Design the plate that closes each end of a row of battery cells, takes their push and fastens the row to its case.

The datum is the plate's inner face (x = 0, outward positive), the floor of the row's cradle (z = 0) and the row's middle (y = 0).
- The cradle is a steel channel 161.6 mm wide inside, with walls 89 mm high. The plate is joined to it.
- Cells press on an area 160 × 115 mm, with 2.8 kN when new and up to 9 kN when swollen.
- A tie bar 36 mm wide lies on top at z = 117.5 mm, held by 3 mm rivets at x = 8.5, y = ±8 mm.
- M4 screws at x = 9.5, y = 0 and ±60 mm go down into nuts on a ledge of the case. The ledge begins at x = 5 mm, and its height will be set to suit this part. The case width scatters by up to 1 mm.
- Between z = 45 and 84 mm, a pocket in the case begins at x = 4 mm. Above the ledge there is room to x = 14.5 mm.
- 16,000 a year.

Bending under the swollen cells decides this plate. With its edges supported, 9 kN over 160 × 115 mm is 0.49 MPa, and the stress is about 0.45 × 0.49 × 115² / 3² = 324 MPa at 3 mm. S355 bears that with little to spare, and a press test should confirm it. At 2 mm it would be 729 MPa. More thickness would use up the 1 mm that the brief leaves beside the pocket.

That 1 mm is itself too little. Supported in the same way, the plate's middle bows by 0.077 × 0.49 × 115⁴ / (210,000 × 3³) = 1.2 mm under 9 kN, so with swollen cells it would press on a pocket at x = 4 mm. Before the plate is made, the pocket's designer must therefore make it 1.5 mm shallower, to begin at x = 5.5 mm: the 2.5 mm then left takes the bow and the 1 mm of scatter in the case. The press test should measure the bow too.

The plate is blanked and its top flanged outward with a 3 mm inside radius. The flange reaches x = 12.2 mm, stiffens the top edge, and serves both the tie bar and the case screws.

Three slots, 4.8 mm wide and open at the edge, take the screws. Their closed ends lie 3 mm inside the screw axis, so an M4 screw can sit 1 mm further in. The rivet holes are 3.1 mm. Slots and holes are pierced after flanging, for they come within 0.5 and 0.95 mm of the bend, which would pull them out of shape. Zinc plating follows welding.

The model, in build123d:

```python
"""End plate. The right plate of a row, about the row's middle.

z = 0 is the underside of the case, so the brief's datum lies at x = 203.8, z = 2.
"""

from build123d import *

SHEET = 1.2
CELL_T = 50
CELL_W = 160
CELL_H = 115
FILM, END_FILM, PLACES = 0.5, 0.3, 8
CELL_GAP = 1
CELL_PITCH = CELL_T + CELL_GAP
CELL_X = [(k - (PLACES - 1) / 2) * CELL_PITCH for k in range(PLACES)]
STACK = CELL_X[-1] + CELL_T / 2 + END_FILM
CRADLE_T = 0.8
CRADLE_PLAY = 0.3
CRADLE_FLOOR = SHEET + CRADLE_T
CELL_Z = CRADLE_FLOOR + FILM
CELL_TOP = CELL_Z + CELL_H
STRIP_GAP = 2
HOLD_Z = CELL_TOP + STRIP_GAP
PLATE_T, PLATE_BEND_R, PLATE_W, PLATE_REACH = 3, 3, CELL_W + 2 * (FILM + CRADLE_PLAY), 216  # the plate bows by 1.2, so the pockets must begin at x = 209.3, 2.5 off it
ROW_SCREW_PITCH = 60
NOTCH_X = 210.3
NOTCH_R = 2
RIVET_X = 212.3
RIVET_Y = 8
RIVET_HOLE = 3.1
PLATE_R = 3
M4_HOLE = 4.8
BOTH = (-1, 1)


def outline(corners, radius=0):
    """A face through corners (x, y) or (x, y, radius)."""
    if sum(a[0] * b[1] - b[0] * a[1] for a, b in zip(corners, [*corners[1:], corners[0]])) < 0:
        corners = corners[::-1]
    with BuildSketch() as sketch:
        Polygon(*[c[:2] for c in corners], align=None)
        for x, y, *own in corners:
            if r := own[0] if own else radius:
                fillet(sketch.vertices().sort_by_distance((x, y, 0))[0], r)
    return sketch.face()


def bent(middle, thickness, radius):
    """The section of a bent sheet, from the corners of its middle line and the inside radius."""
    ways = [(Vector(b) - Vector(a)).normalized() for a, b in zip(middle, middle[1:])]
    sides = {1: [], -1: []}
    for corner, before, after in zip(middle, [ways[0], *ways], [*ways, ways[-1]]):
        across = Vector(0, 0, 1).cross(before + after) / (1 + before.dot(after))
        turn = before.cross(after).Z
        for side, found in sides.items():
            point = Vector(corner) + across * (side * thickness / 2)
            found.append((point.X, point.Y, 0 if abs(turn) < 1e-9 else radius + thickness * (side * turn < 0)))
    return outline(sides[1] + sides[-1][::-1])


PLATE_LINE = [(STACK + PLATE_T / 2, CRADLE_FLOOR), (STACK + PLATE_T / 2, HOLD_Z - PLATE_T / 2), (PLATE_REACH, HOLD_Z - PLATE_T / 2)]


def screw_notch(y=0):
    """Corners of the open slot round a row screw, which takes up the scatter in the tray's width."""
    r = M4_HOLE / 2
    return [(PLATE_REACH, y - r), (NOTCH_X, y - r, NOTCH_R), (NOTCH_X, y + r, NOTCH_R), (PLATE_REACH, y + r)]


with BuildPart() as plate:
    extrude(Plane.XZ * bent(PLATE_LINE, PLATE_T, PLATE_BEND_R), PLATE_W / 2, both=True)
    fillet(plate.edges().filter_by(Axis.X).group_by(Axis.Z)[0] + plate.edges().filter_by(Axis.Z).group_by(Axis.X)[-1], PLATE_R)
    extrude([Pos(0, 0, HOLD_Z - PLATE_T) * outline(screw_notch(k * ROW_SCREW_PITCH)) for k in (-1, 0, 1)], PLATE_T, mode=Mode.SUBTRACT)
    with Locations(*[(RIVET_X, s * RIVET_Y, HOLD_Z) for s in BOTH]):
        Hole(RIVET_HOLE / 2)

result = plate.part
```
